Two fingers drag totes out of a rack. Each finger turns on a pivot, which needs a bearing ahead of the finger and another behind it, on the side of an arm plate.

- The pivot's axis runs parallel to the plate, 7.5 from its face. The pivot is 9.96 in diameter.
- The finger is 12 thick and needs 0.2 of play at each face.
- The tote pulls along the axis with up to 165 N, as far as 110 from the pivot, so the pivot also tries to tilt.
- The finger swings a quarter turn for each pick, slowly and without lubrication.
- A servo stands 20 behind the finger.
- Up to 30 above and below the axis is free.
- The plate is 8 thick and can be drilled.
- Two bearings per finger and two fingers per robot: 2,000 a year.

The tilt sets the load. It is 165 N x 0.11 m = 18 N m, and two blocks 12 thick, one on each side of the finger, have their middles 24.4 apart. So each takes about 745 N across the pivot. Over a bore 10 wide and 12 long that is 6 MPa, modest for a slow quarter turn.

A bought bearing would need a housing anyway, so the block is the bearing: 6061 plate, cut by laser, with the bore reamed to 10.03 and the piece hard-anodised for a hard surface. Its flat face takes the finger's direct pull.

The coat is 0.03 thick and half of it grows outward, so it closes the bore by 0.03, to the 10 drawn. Reamed to 10, the bore would keep only 0.01 of its 0.04 play. A laser-cut edge can be 0.1 or more out of square over 12, and the pivot can lean only 0.04 in each bore. So the laser leaves 0.5 to spare on the face that meets the plate, and that face is milled square to the bore, 7.5 from its axis.

The block is 15 deep, which puts the bore's axis 7.5 from the plate. It is 38 high, so two M4 threads fit 13 above and below the axis, with 6 of metal between each and the bore. They resist one block being pulled off the plate. At 12 thick, the rear block ends short of the servo.

The part in FreeCAD (millimetres):

```python
"""Thrust block."""

import FreeCAD as App
import Part
from FreeCAD import Vector

INNER_X = 224
INNER_T = 8
FINGER_AT = (235.5, 341, 398)
THRUST_T = 12
THRUST_SCREWS = (-13, 13)
FINGER_PIVOT_D = 10
X, Y = Vector(1, 0, 0), Vector(0, 1, 0)

THRUST_HALF = FINGER_AT[0] - INNER_X - INNER_T / 2
height = 2 * THRUST_SCREWS[1] + 12

block = Part.makeBox(2 * THRUST_HALF, THRUST_T, height, Vector(-THRUST_HALF, -THRUST_T / 2, -height / 2))
block = block.makeFillet(2, [e for e in block.Edges if e.BoundBox.YLength > THRUST_T / 2])

bores = [Part.makeCylinder(FINGER_PIVOT_D / 2, THRUST_T + 2, Vector(0, -THRUST_T / 2 - 1, 0), Y)]
for z in THRUST_SCREWS:
    bores.append(Part.makeCylinder(4 / 2, 2 * THRUST_HALF + 2, Vector(-THRUST_HALF - 1, 0, z), X))

result = block.cut(bores)
Part.show(result)
```
